- Purpose: ties the foot of a slotted aluminium upright to a steel deck, as a second hold beside the M6 screws in the upright's end.
- Datum: the corner where the upright's face meets the deck.
- Upright: 20 mm deep and 40 wide, with a slot for M5 nuts 10 mm to one side of the face's middle; the nut can sit at any height.
- Deck: one M5 tapped hole, 25 mm out from the face, in line with the slot.
- Room: a tray leg, 9 mm across, stands 45 mm out on the same line. A cover lies 29 mm above the deck. At two of the four uprights the deck starts to bend up into a flange 13 mm to the side of that line.
- Load: 13.6 N m tips the upright away from this corner. Size the foot for half of that.
- Dry, inside covers. Each robot has four: 4,000 a year.

A small angle does this job: laser cut from 3 mm S235, bent once and zinc plated. It is 24 mm wide, with legs of 36 mm along the deck and 28 mm up the upright. That leaves 4.5 mm to the tray leg, 1 mm under the cover and 1 mm to the deck's bend.

Half the moment, 6.8 N m, acts about the upright's far edge, 20 mm away, and so lifts the foot with 340 N. From the edge of the screw's head to the middle of the upright leg is 18.75 mm. The bending stress is 340 x 18.75 / 36 = 177 MPa, against a yield of 235.

Both holes are 5.5 mm for M5. The upper one is 19 mm above the deck, and its slot nut can slide to meet it. The free corners are rounded to 4 mm.

The part in build123d (millimetres):

```python
"""Upright foot."""

from build123d import *

CLEAR = {3: 3.4, 4: 4.5, 5: 5.5, 6: 6.6, 8: 9}  # ISO 273 medium
BRACKET_T = 3
FOOT_L, FOOT_H, FOOT_W, FOOT_SCREW_X, FOOT_SCREW_Z = 36, 28, 24, 25, 19


def facing(point, way):
    """A place whose z points the given way; its x lies along Y, or along X if that way has a Y component."""
    return Plane(point, (1, 0, 0) if way[1] else (0, 1, 0), way).location


def bent(points, t):
    """The section of a bent sheet from the corners of its middle line; the inner radius is one thickness."""
    spots = [Vector(p) for p in points]
    ways = [(b - a).normalized() for a, b in zip(spots, spots[1:])]
    lefts = [Vector(-w.Y, w.X) for w in ways]
    mitres = [lefts[0], *((a + b) / (1 + a.dot(b)) for a, b in zip(lefts, lefts[1:])), lefts[-1]]
    with BuildSketch() as section:
        with BuildLine():
            sides = []
            for side in (1, -1):
                radii = [t if side * a.cross(b).Z > 0 else 2 * t for a, b in zip(ways, ways[1:])]
                sides.append([p + m * (side * t / 2) for p, m in zip(spots, mitres)])
                FilletPolyline(*sides[-1], radius=radii)
            Line(sides[0][0], sides[1][0])
            Line(sides[0][-1], sides[1][-1])
        make_face()
    return section.sketch


mid = BRACKET_T / 2
with BuildPart() as foot:
    with BuildSketch(Plane.XZ):
        add(bent([(-FOOT_L, mid), (-mid, mid), (-mid, FOOT_H)], BRACKET_T))
    extrude(amount=FOOT_W / 2, both=True)
    fillet(foot.edges().filter_by(Axis.Z).group_by(Axis.X)[0] + foot.edges().filter_by(Axis.X).group_by(Axis.Z)[-1], 4)
    with Locations(Pos(-FOOT_SCREW_X, 0, 0), facing((0, 0, FOOT_SCREW_Z), (1, 0, 0))):
        Hole(CLEAR[5] / 2)

result = foot.part
```
